The barrel of a robot's spring balancer swings 18° to either side on two fixed, hardened pins, and each pin turns in one of these bushes under up to 17 kN of radial load. Take the face of the barrel's boss as datum: the boss has a bore of 55 mm, and the 44.8 mm pin reaches 16 mm into it. At 18 mm the bore opens into the barrel's spring room, where the piston passes 22 mm from the face. A groove in the pin, 4 mm wide and centred 7 mm deep, brings grease. Outside the boss the pin steps up to 50 mm at 3.8 mm from the face, and the barrel should float 0.5 to 1 mm before it meets that step. The surroundings are oily and are washed down. 3,000 bushes are needed a year.

Slow swinging under high load, with grease, is work for phosphor bronze on a hardened pin. Cast tube is the stock, since the bush is mostly hole.

A flange of 64 × 3 lies on the boss. It stops the bush as it is pressed in, and keeps the pin's step off the iron. Three of the 3.8 mm are used, which leaves 0.8 of float.

The sleeve goes 17 deep, 1 past the pin's end, so the pin is carried right to its end. It ends 1 mm short of the spring room, clear of the piston. Grease that works inward is lost into that room; none is stored behind the bush, so the pin's groove must be greased regularly. Less chamfers and grease groove, 13.5 mm of length carry the load: 17,000 / (44.8 × 13.5) = 28 MPa.

The outside is 55.08, for a press of 0.08. The bore is turned to 45 and closes by about 0.07, so some 0.13 of play remains, which lets two separate pins line up.

The model, in FreeCAD:

```python
"""Pivot bush."""

import math
import FreeCAD as App
import Part
from FreeCAD import Vector

BUSH_PRESS = 0.08


def broken(points):
    """A profile (r, z) in which a third figure chamfers the corner."""
    out = []
    for a, b, c in zip(points[-1:] + points[:-1], points, points[1:] + points[:1]):
        if len(b) > 2:
            for n in (a, c):
                t = b[2] / math.dist(n[:2], b[:2])
                out.append((b[0] + (n[0] - b[0]) * t, b[1] + (n[1] - b[1]) * t))
        else:
            out.append(b)
    return out


def half_section(points):
    corners = [Vector(r, 0, z) for r, z in broken(points)]
    return Part.Face(Part.makePolygon(corners + corners[:1]))


PIVOT_BUSH = (45, 55, 17)


def tight(d):
    """The radius of a bush that is pressed into a bore of d."""
    return (d + BUSH_PRESS) / 2


BUSH_FLANGE = 3
PIVOT_BUSH_PROFILE = [(PIVOT_BUSH[0] / 2, -PIVOT_BUSH[2], 0.5), (tight(PIVOT_BUSH[1]), -PIVOT_BUSH[2], 1), (tight(PIVOT_BUSH[1]), 0), (32, 0),
                      (32, BUSH_FLANGE, 0.5), (PIVOT_BUSH[0] / 2, BUSH_FLANGE, 0.5)]

result = half_section(PIVOT_BUSH_PROFILE).revolve(Vector(0, 0, 0), Vector(0, 0, 1), 360)
Part.show(result)
```
